- One of two uprights that carry a robot's nodding head. Datum: the tilt axis where it meets this upright's inner face; z outward, y up, mm.
- Bearing 15 × 24 × 5 on the axis, pushed in from outside. A shove on the head presses it inward with 200 N.
- Foot: stands at y −181.5 on a flange. M4 screws come up through it at x ±13, in the middle of the foot's thickness, 3.97 from the inner face.
- Four tie bars, 14 across and threaded M6 in their ends, meet the inner face at x ±14, y −109.5 and −141.5.
- An angle sensor lies on the inner face, threaded M4 at (±15,−35).
- From y −59 down to −93 a spray wall surrounds it: 45 wide, 8.5 outward from the inner face. The upright is lowered through it, foot first, with the tie bars screwed on.
- The head's arm passes 16 outward from the inner face. Two stop pins on it, 10 across, reach inward to z 1 and end the nod against this upright's side edges, at x ±22, y −32.
- 200 a year, dry.

The 200 N bend the upright about its thin side, above the upper ties. Over 109.5 mm that is 21.9 N m. At the tie holes, with their countersinks, a plate 44 wide and 7.94 thick has a section modulus of about 250 mm³, so it sees 88 MPa. 6061-T6 yields at well over twice that.

The spray wall leaves only 0.56 mm outside the plate, so the tie screws have countersunk heads. It also leaves half a millimetre at each edge.

The bearing seat is bored 5 deep from outside, slightly under 24 for a press fit. A lip with a bore of 21 behind it takes the inward push on the outer ring. The foot has two M4 threads, 11 deep.

I mill it from plate, because the seat must be square to the face. The two upper holes at (±15,13) stay empty here. The top corners are rounded by 9.

The model, in CadQuery:

```python
"""Yoke cheek. Carries the encoder's reader."""

import cadquery as cq

CLEAR = {3: 3.4, 4: 4.5, 5: 5.5, 6: 6.6, 8: 9}  # clearance holes, ISO 273 medium
PLATE = 7.94
CHEEK_W = 44
CHEEK_L = 181.5
CHEEK_SCREW_Y = 13
TILT_OD = 24
TILT_W = 5
TILT_LIP = 21
TIE_Y = 14
TIE_ZS = (40, 72)
TIE_HEAD = 13.5
TILT_SEAT = TILT_OD - 0.02  # N7
WORM_SCREWS = [(-15, 13), (15, 13), (-15, -35), (15, -35)]


def both(x, *rest):
    return [(-x, *rest), (x, *rest)]


TIES = [point for z in TIE_ZS for point in both(TIE_Y, z - CHEEK_L)]

plate = (
    cq.Workplane("XY", origin=(0, -CHEEK_L, 0))
    .box(CHEEK_W, CHEEK_L + CHEEK_W / 2, PLATE, centered=(True, False, False))
    .edges("|Z")
    .edges(">Y")
    .fillet(9)
)

plate = (
    plate.copyWorkplane(cq.Workplane("XY", origin=(0, 0, PLATE)))
    .pushPoints([(0, 0)])
    .hole(TILT_LIP)
    .pushPoints([(0, 0)])
    .cskHole(TILT_SEAT, TILT_SEAT + 0.6, 90, depth=TILT_W)
    .pushPoints(WORM_SCREWS)
    .hole(CLEAR[4])
    .pushPoints(TIES)
    .cskHole(CLEAR[6], TIE_HEAD, 90)
)

plate = (
    plate.copyWorkplane(cq.Workplane("XZ", origin=(0, -CHEEK_L, PLATE / 2)))
    .pushPoints(both(CHEEK_SCREW_Y, 0))
    .hole(4, 11)
    .pushPoints(both(CHEEK_SCREW_Y, 0))
    .hole(3.3, 14)
)

result = plate
```
